The body is the tub of a two-wheeled 80-litre waste bin and carries 40 kg outdoors for ten years. In mm, with heights from the ground, lengths from the axle and widths from the centre plane: a 22.2 steel axle lies 100 up, and its wheel hubs begin 138 out. The lid hinges 888 up and 120 behind, on two 18 pins that taper to 15.5, with ears facing the body at 27.5 and 160.5 either side; it rests 885 up, inside a skirt 382 wide. A lorry's comb enters from below the front rim, in a slot 22 wide and 24 deep, 19 behind the face, and pushes 500 N up or outward. Gloved hands need 120 along and 36 round each handle and pull 400 N; a foot above the axle presses 750 N. Bodies ship nested ten high; allow 10 kg for each. We need 100,000 a year.

One injection moulding in UV-stabilised HDPE holds liquid and makes every rib in one shot. The walls lean in by 2.1 degrees, which serves as draft and for nesting. They are 4.2 mm thick, because the melt runs about 1.05 m from floor to handle.

Fifteen 3 mm ribs cross the hollow front rim; the comb's slot is cut through them all, so they hold its teeth on both sides. Two 4 mm gussets, 73.5 either side of the centre, brace the rim to the front wall and end about 5 mm behind the slot. If they ran on to the lip they would fill the slot, and a comb tooth that met one could not enter. The handles are 25 mm bars on the hinge axis, bored for the pins, with 121 mm between brackets. Four yokes hold the axle. The foot step between them has five ribs that bear on the axle, and it ends under the rear wall so that bodies nest.

Twelve nesting ribs, in four groups of three, stand on the raised edge of the body below. They are 20 mm apart in each group, 6.5 mm thick at the root and 3.3 at the foot, where nine bodies above give about 6.4 MPa. Four single ribs would take about 19 MPa. That is too much: HDPE yields at about 25 MPa and creeps well below that, so their feet would crush in a standing stack. Slides form the handle bores, axle holes and toe recess.

The model, in build123d:

```python
"""Body. z is the height from the ground; y runs to the rear, with the axle at y = 123, not at 0."""

from math import cos, hypot, radians, tan, tau
from build123d import *

DRAFT, RIB_DRAFT, BLEND_R = 1, 0.55, 4
WALL = 4.2
RIM_Z, FLOOR_Z, TAPER = 872, 20, 2.1
TUB_HALF, TUB_FRONT, TUB_REAR = 181, -193, 180
TUB_FRONT_R, TUB_REAR_R, TUB_BOW_R = 56, 45, 840
KNEE_Z, FLOOR_REAR, FLOOR_REAR_R = 180, 57, 16  # the rear wall slopes in over the axle
FRONT_PANEL = dict(half=125, top=746, ramp=1.2, middle=3, edge=14.5, crest=0, tilt=TAPER)
SIDE_PANEL = dict(half=76, top=825, ramp=1.6, middle=2.5, edge=3, crest=36, tilt=TAPER - 0.4)
SIDE_PANEL_Y, PANEL_R = -19, 17
WAVE_PITCH, WAVE_DEPTH, WAVE_FADE = 63, 6, 8
FOOT_T, NOTCH_R = 3.6, 6
NOTCHES = [(104, -146, 0), (133, -135, 45), (140, -96, 90), (140, -45, 90), (140, 18, 90)]  # x, y, way the wall faces
FLOOR_RIB, FLOOR_RIB_H, FLOOR_RIBS, FLOOR_RING_R = 2.5, 9, 8, 22
GATE_Y, GATE_D, GATE_H = -40, 8, 2.4  # the pad in which the sprue is drilled off
RIM_HALF, RIM_FRONT, RIM_REAR = 219, -235, 197  # the rim's rear edge stands clear of the hand
RIM_FRONT_R, RIM_REAR_R, EDGE_R = 8, 62, 2.5
SKIRT = [(-165, 820), (0, 838), (200, 846)]  # its lower edge along the side: y, z
LIP_Y, LIP_Z, LIP_HALF, LIP_END, LIP_R = -250, 849, 188, 211, 1.5
COMB_RIB, COMB_PITCH, COMB_RIBS = 3, 24.5, 15
SLOT_Y, SLOT_W, SLOT_H, SLOT_R, SLOT_LEAD = -231, 22, 24, 10, 4  # the slot through the ribs, in which the comb's teeth sit
WATER_EDGE_H = 13
RIB, GUSSET = 5, 4
GUSSET_X, GUSSET_Z = 3 * COMB_PITCH, 752
CORNER_GUSSET_AT, CORNER_GUSSET_Z, CORNER_GUSSET_REACH = (168, -155), 725, 69
NEST_YS, NEST_X, NEST_Z, NEST_KNEE_Z, NEST_KNEE_R = (-116, -96, -76, 54, 74, 94), 197, 703, 806, 40  # in threes, so that the feet bear a standing stack
NEST_RIB = 6.5  # at the root; the draft halves it at the foot, which carries the stack above
TOE_X, TOE_H = 187, 6  # hooks over the water edge of the bin below in a stack
HINGE_Y, HINGE_Z = 243, 888
BAR_D, BAR_OUTER, BAR_INNER = 25, 159, 28
BRACKET_R, BRACKET_FOOT_Z, BRACKET_HEEL = 17, 760, [(205, 824), (228, 853), (256, 863)]
PIN_D = 18
PIN_PLAY = 0.4
EAR_L = 7
EAR_FLOAT = 1.5
AXLE_Y = 123
AXLE_BAR = 22.225
AXLE_PLAY = 0.5
YOKE_X, YOKE_R, YOKE_T = 137, 21, 6
STEP_HALF, STEP_R, STEP_Z, STEP_T = 85, 29, 120, 3.5  # the step ends under the rear wall, so that bodies nest
TOE_ROOM_HALF, TOE_ROOM_Y, TOE_ROOM_Z, TOE_ROOM_RISE = 72, 72, 185, 20
SADDLES, SADDLE_PITCH, SADDLE_T, SADDLE_Z, SADDLE_PROUD = 5, 26, 2.5, 105, 1.5
WHEEL_R = 100
UNDER_RIM = RIM_Z - WALL
SKIRT_Z = SKIRT[0][1]
PIN_X = BAR_OUTER + EAR_FLOAT + EAR_L
HAND = (1, -1)
UP = (Align.CENTER, Align.CENTER, Align.MIN)


def slope(angle):
    return tan(radians(angle))


def both(shape):
    """A right-hand feature and its left-hand twin."""
    return [shape, shape.mirror(Plane.YZ)]


def rib(outline, root, root_z, plane=Plane.YZ):
    """An upright plate, root thick at height root_z and drafted from there both ways."""
    reach = root / 2 / slope(RIB_DRAFT)
    with BuildPart() as plate:
        with BuildSketch(Plane.YZ):
            add(outline) if isinstance(outline, Sketch) else Polygon(*outline, align=None)
        extrude(amount=root, both=True)
        with BuildSketch(Plane.XZ):
            Polygon((root / 2, root_z), (0, root_z + reach), (-root / 2, root_z), (0, root_z - reach), align=None)
        extrude(amount=300, both=True, mode=Mode.INTERSECT)
    return plane.location * Plane.YZ.location.inverse() * plate.part


def upright(x, y, angle):
    """The upright plane through x, y whose own x runs at that angle in plan."""
    return Plane(Pos(x, y) * Rot(Z=angle) * Plane.XZ.location)


def plan(z, half, front, rear, front_r, rear_r, bow, inset=0):
    """A level outline with round corners and a bowed front."""
    half, front, rear = half - inset, front + inset, rear - inset
    with BuildSketch(Plane.XY.offset(z)) as outline:
        with BuildLine():
            Polyline((half, front + bow), (half, rear), (-half, rear), (-half, front + bow))
            ThreePointArc((-half, front + bow), (0, front), (half, front + bow))
        make_face()
        fillet(outline.vertices().group_by(Axis.Y)[0], front_r - inset)
        fillet(outline.vertices().group_by(Axis.Y)[-1], rear_r - inset)
    return outline.sketch


def lean(z):
    return (RIM_Z - z) * slope(TAPER)


def tub_plan(z, inset=0):
    half = TUB_HALF - lean(z)
    rear, rear_r = (FLOOR_REAR + inset * 0.45, FLOOR_REAR_R) if z < KNEE_Z else (TUB_REAR - lean(z), TUB_REAR_R - lean(z) / 2)
    return plan(z, half, TUB_FRONT + lean(z), rear, TUB_FRONT_R - lean(z) / 3, rear_r, half**2 / (2 * TUB_BOW_R), inset)


def panel(inset, half, top, ramp, middle, edge, crest, tilt):
    """What a sunk panel takes out of a wall that faces -y: bowed from its middle to its edges, and waved toward the floor."""
    span, front, back, frames = half + 24, -8, edge + WAVE_DEPTH + 8, []
    with BuildPart() as sunk:
        for y in (front, back):
            grow = inset * hypot(1, ramp) - y * ramp
            radius = PANEL_R + grow / 3
            frames.append(Rot(X=-90) * plan(y, half + grow, -top - grow, 50, radius, radius, (middle - edge) * ramp))
        loft(frames)
        xs = [span * k / 12 for k in range(-12, 13)]
        for z in [RIM_Z * k / 12 for k in range(13)]:
            wave = WAVE_DEPTH * ((RIM_Z - z) / (RIM_Z - FLOOR_Z)) ** WAVE_FADE
            face = [(x, inset + middle + (edge - middle) * (x / half) ** 2 + wave * (1 - cos(tau * (x - crest) / WAVE_PITCH)) / 2) for x in xs]
            with BuildSketch(Plane.XY.offset(z)):
                with BuildLine():
                    add(Edge.make_spline([Vector(p) for p in face], parameters=xs))
                    Polyline(face[-1], (span, 2 * front), (-span, 2 * front), face[0])
                make_face()
        loft(mode=Mode.INTERSECT)
        fillet([edge for edge in sunk.edges(Select.NEW) if edge.center().Z > 1], BLEND_R + inset)
    return Rot(X=tilt) * sunk.part


def toe_room(inset):
    """The recess over the foot step, set into the tub by inset; it widens downward and toward the rear."""
    half, back = TOE_ROOM_HALF + inset, TOE_ROOM_Y - inset
    side = [(half, back), (half + HINGE_Y * slope(DRAFT), back + HINGE_Y)]
    with BuildPart() as room:
        with BuildSketch():
            Polygon(*side, *[(-x, y) for x, y in side[::-1]], align=None)
        extrude(amount=2 * TOE_ROOM_Z, taper=DRAFT)
        split(bisect_by=Plane(Pos(0, TOE_ROOM_Y, TOE_ROOM_Z) * Rot(X=TOE_ROOM_RISE)).offset(inset), keep=Keep.BOTTOM)
        fillet([edge for edge in room.edges() if edge.center().Z > 1 and edge.center().Y < HINGE_Y], BLEND_R + inset)
    return room.part


def tub(inset, top):
    """The tub as a solid, set in by inset: 0 for its outside, WALL for the room in it."""
    front = Pos(Y=TUB_FRONT + lean(0)) * panel(inset, **FRONT_PANEL)
    side = Pos(TUB_HALF - lean(0), SIDE_PANEL_Y) * Rot(Z=90) * panel(inset, **SIDE_PANEL)
    with BuildPart() as solid:
        loft([tub_plan(z, inset) for z in (FLOOR_Z + inset, KNEE_Z + inset / 3, top)], ruled=True)
        add([front, *both(side)], mode=Mode.SUBTRACT)
        if not inset:
            fillet([edge for edge in solid.edges(Select.NEW) if edge.center().Z > FLOOR_Z + 1], BLEND_R)
        fillet(solid.faces().sort_by(Axis.Z)[0].edges(), BLEND_R - inset / 2)
        add(toe_room(inset), mode=Mode.SUBTRACT)
    return solid.part


def rim_block(inset):
    """Flange, skirt and comb lip as a solid, set in by inset."""
    with BuildPart() as block:
        with BuildSketch(Plane.XY.offset(RIM_Z - inset)) as flange:
            with Locations((0, (RIM_FRONT + RIM_REAR) / 2)):
                Rectangle(2 * (RIM_HALF - inset), RIM_REAR - RIM_FRONT - 2 * inset)
            fillet(flange.vertices().group_by(Axis.Y)[0], RIM_FRONT_R - inset)
            fillet(flange.vertices().group_by(Axis.Y)[-1], RIM_REAR_R - inset)
        extrude(amount=SKIRT_Z - RIM_Z, taper=-DRAFT)
        with BuildSketch(Plane.XY.offset(LIP_Z - inset)):
            ends = [(LIP_HALF - inset / 4, LIP_Y + inset), (LIP_END - inset / 4, RIM_FRONT + inset)]
            Polygon(*ends, *[(-x, y) for x, y in ends[::-1]], align=None)
        extrude(amount=SKIRT_Z - LIP_Z, taper=-DRAFT)
        if not inset:
            fillet(block.edges().group_by(Axis.Z)[-1], EDGE_R)
            fillet(block.edges().filter_by_position(Axis.Z, LIP_Z - 0.01, LIP_Z + 0.01).sort_by(Axis.Y)[:-1], LIP_R)
            fillet(block.edges().filter_by_position(Axis.Z, LIP_Z - 0.01, LIP_Z + 0.01).sort_by(Axis.Y)[-1], EDGE_R)
    return block.part


def rim():
    """The hollow rim with the ribs of the comb receiver, its gussets and the nesting ribs."""
    top, low, front, inner = UNDER_RIM + 1, SKIRT_Z + 1, RIM_FRONT + 2, TUB_FRONT + TUB_FRONT_R
    lip = [(front, top), (front, LIP_Z - 2), (LIP_Y + 2, LIP_Z - 2), (LIP_Y + 2, low)]
    with BuildSketch() as comb:
        Polygon((inner, LIP_Z), (inner, top), *lip, (SLOT_Y + SLOT_W + 2 * SLOT_LEAD, low), align=None)
        with Locations((SLOT_Y + SLOT_W / 2, SKIRT_Z)):
            Trapezoid(SLOT_W + 1, SLOT_H, 90 - DRAFT, align=UP[1:], mode=Mode.SUBTRACT)
        fillet(comb.vertices().sort_by_distance((SLOT_Y, SKIRT_Z + SLOT_H))[0], SLOT_R)
        chamfer(comb.vertices().group_by(Axis.Y)[0].sort_by(Axis.X)[1:3], SLOT_LEAD)
    root = TUB_FRONT + lean(GUSSET_Z) + GUSSET_X**2 / (2 * TUB_BOW_R) + 2
    heel = SLOT_Y + SLOT_W + SLOT_LEAD  # the gussets end here, behind the slot, so that the comb's teeth can enter
    gusset = [(root, GUSSET_Z - 3), (root, top), (heel, top), (heel + 2, SKIRT_Z)]
    corner = [(-8, CORNER_GUSSET_Z - 6), (-8, top), (CORNER_GUSSET_REACH, top), (CORNER_GUSSET_REACH, SKIRT_Z + 8)]
    root, skirt = TUB_HALF - 25, RIM_HALF - 2
    with BuildSketch() as nest:
        Polygon((root, top), (root, NEST_Z), (TOE_X - 1, NEST_Z), (TOE_X + 1, NEST_Z - TOE_H), (NEST_X - 4, NEST_Z - TOE_H), (NEST_X, NEST_KNEE_Z), (skirt, SKIRT[-1][1]), (skirt, top), align=None)
        fillet(nest.vertices().sort_by_distance((NEST_X, NEST_KNEE_Z))[0], NEST_KNEE_R)
    with BuildPart() as part:
        add(rim_block(0))
        add(rim_block(WALL), mode=Mode.SUBTRACT)
        with BuildSketch(Plane.YZ):
            with BuildLine():
                ThreePointArc(*SKIRT)
                Polyline(SKIRT[-1], (SKIRT[-1][0], SKIRT_Z - 10), (SKIRT[0][0], SKIRT_Z - 10), SKIRT[0])
            make_face()
        extrude(amount=RIM_HALF + 10, both=True, mode=Mode.SUBTRACT)
        with GridLocations(COMB_PITCH, 0, COMB_RIBS, 1):
            add(rib(comb.sketch, COMB_RIB, top))
        for hand in HAND:
            add([rib(gusset, GUSSET, top, Plane.YZ.offset(hand * GUSSET_X)),
                 rib(corner, GUSSET, top, upright(hand * CORNER_GUSSET_AT[0], CORNER_GUSSET_AT[1], hand * 45 - 90)),
                 *[rib(nest.sketch, NEST_RIB, top, upright(0, y, 90 - hand * 90)) for y in NEST_YS]])
        # Water edge round the mouth
        loft([tub_plan(RIM_Z), Pos(Z=WATER_EDGE_H) * tub_plan(RIM_Z, WATER_EDGE_H * slope(DRAFT))])
    return part.part


def hinge_core(d, x, start, end):
    """A drafted bore on the hinge's axis from start to end, d across at x and wider outward."""
    with BuildPart() as core:
        with BuildSketch(Plane.YZ.offset(start)):
            with Locations((HINGE_Y, HINGE_Z)):
                Circle(d / 2 + (start - x) * slope(RIB_DRAFT))
        extrude(amount=end - start, taper=-RIB_DRAFT)
    return core.part


def handle():
    """The right handle bar between its brackets; the hinge pin runs right through it."""
    root, top = TUB_REAR - 25, UNDER_RIM + 1
    with BuildSketch() as bracket:
        with BuildLine():
            eye = CenterArc((HINGE_Y, HINGE_Z), BRACKET_R, -10, 140)
            Polyline(eye @ 1, (RIM_REAR - 5, top), (root, top), (root, BRACKET_FOOT_Z), *BRACKET_HEEL, eye @ 0)
        make_face()
    with BuildPart() as part:
        add([rib(bracket.sketch, RIB, HINGE_Z, Plane.YZ.offset(x)) for x in (BAR_OUTER - RIB / 2, BAR_INNER + RIB / 2)])
        with Locations(Location(((BAR_OUTER + BAR_INNER) / 2, HINGE_Y, HINGE_Z), (0, 90, 0))):
            Cylinder(BAR_D / 2, BAR_OUTER - BAR_INNER - RIB)
        add(hinge_core(PIN_D + PIN_PLAY, BAR_OUTER, 0, PIN_X), mode=Mode.SUBTRACT)
    return part.part


def foot(floor):
    """The foot edge that follows the floor's wavy outline, with its drain notches and the ribs inside it."""
    edge, middle = floor.outer_wire(), floor.center()
    top, low = FLOOR_Z + 1, FLOOR_Z - FLOOR_RIB_H
    levels = [(z, (top - z) * slope(DRAFT)) for z in (top, top / 2, 0)]
    spoke = rib([(FLOOR_RING_R - 1, low), (RIM_HALF, low), (RIM_HALF, top + 1), (FLOOR_RING_R - 1, top + 1)], FLOOR_RIB, top)
    points = [edge @ (k / 120) - middle for k in range(120)]
    half, depth = floor.bounding_box().size.X / 2, floor.bounding_box().size.Y / 2

    def outline(z, inset):
        return Face(Wire([Edge.make_spline([Vector(p.X * (1 - inset / half), middle.Y + p.Y * (1 - inset / depth), z) for p in points], periodic=True, parameters=list(range(121)))]))

    with BuildPart() as part:
        loft([outline(z, 0.5 + draft) for z, draft in levels])
        with BuildPart(mode=Mode.SUBTRACT):
            loft([outline(z, 0.5 + FOOT_T - draft) for z, draft in levels])
            add([Pos(Y=GATE_Y) * Rot(Z=360 * (k + 0.5) / FLOOR_RIBS) * spoke for k in range(FLOOR_RIBS)], mode=Mode.SUBTRACT)
        with BuildSketch(Plane.XZ.offset(-GATE_Y)):
            ring = FLOOR_RING_R - FLOOR_RIB
            Polygon((ring, top), (ring + 0.2, low - 1), (FLOOR_RING_R - 0.2, low - 1), (FLOOR_RING_R, top), align=None)
        revolve(axis=Axis((0, GATE_Y, 0), (0, 0, 1)))
        with Locations((0, GATE_Y, FLOOR_Z - GATE_H)):
            Cone(GATE_D / 2 + 0.5, GATE_D, GATE_H + 1, align=UP)
            Cone(GATE_D / 2, 0, GATE_H, align=UP, mode=Mode.SUBTRACT)
        with Locations(*[upright(hand * x, y, hand * angle) for x, y, angle in NOTCHES for hand in HAND]):
            with Locations((0, -1)):
                Cylinder(NOTCH_R, 24, mode=Mode.SUBTRACT)
    return part.part


def yoke(x, radius):
    """A plate under the sloping rear wall that reaches round the axle; it thins from the wall downward."""
    root, low = FLOOR_REAR - 15, FLOOR_Z + 8
    with BuildSketch() as outline:
        with BuildLine():
            eye = CenterArc((AXLE_Y, WHEEL_R), radius, -36, 34)
            Polyline(eye @ 1, (AXLE_Y + radius + 2, KNEE_Z), (root, KNEE_Z), (root, low), (FLOOR_REAR + 27, low + 2), eye @ 0)
        make_face()
    return rib(outline.sketch, YOKE_T, KNEE_Z, Plane.YZ.offset(x))


def yokes():
    """Four axle yokes, and the foot step between the inner two; its saddles put the foot's weight on the axle, and stand proud as a grip."""
    root, back, under = TOE_ROOM_Y, AXLE_Y + STEP_R - 1, STEP_Z - STEP_T
    fall, crest = (back - root) * slope(DRAFT), STEP_Z + SADDLE_PROUD
    saddle = rib([(root, crest + fall), (root, SADDLE_Z), (back - 2, SADDLE_Z), (back - 2, crest)], SADDLE_T, STEP_Z)
    cheek = yoke(STEP_HALF, STEP_R).rotate(Axis((STEP_HALF, AXLE_Y, 0), (0, 0, 1)), -RIB_DRAFT)
    with BuildPart() as part:
        with BuildSketch(Plane.YZ):
            Polygon((root, STEP_Z + fall), (root, under + fall), (back - STEP_T - 0.5, under), (back - STEP_T, WHEEL_R), (back - 0.5, WHEEL_R), (back, STEP_Z), align=None)
        extrude(amount=STEP_HALF, both=True)
        with GridLocations(SADDLE_PITCH, 0, SADDLES, 1):
            add(saddle)
        add([*both(yoke(YOKE_X - YOKE_T / 2 + (KNEE_Z - WHEEL_R) * slope(RIB_DRAFT), YOKE_R)), *both(cheek)])
        with Locations((0, AXLE_Y, WHEEL_R)):
            Cylinder((AXLE_BAR + AXLE_PLAY) / 2, 2 * YOKE_X + 2, rotation=(0, 90, 0), mode=Mode.SUBTRACT)
    return part.part


outside, room = tub(0, UNDER_RIM), tub(WALL, RIM_Z + 2 * WATER_EDGE_H)
with BuildPart() as body:
    add(outside)
    add(rim())
    add([*both(handle()), yokes()])
    add(foot(outside.faces().sort_by(Axis.Z)[0]))
    add(room, mode=Mode.SUBTRACT)

result = body.part
```
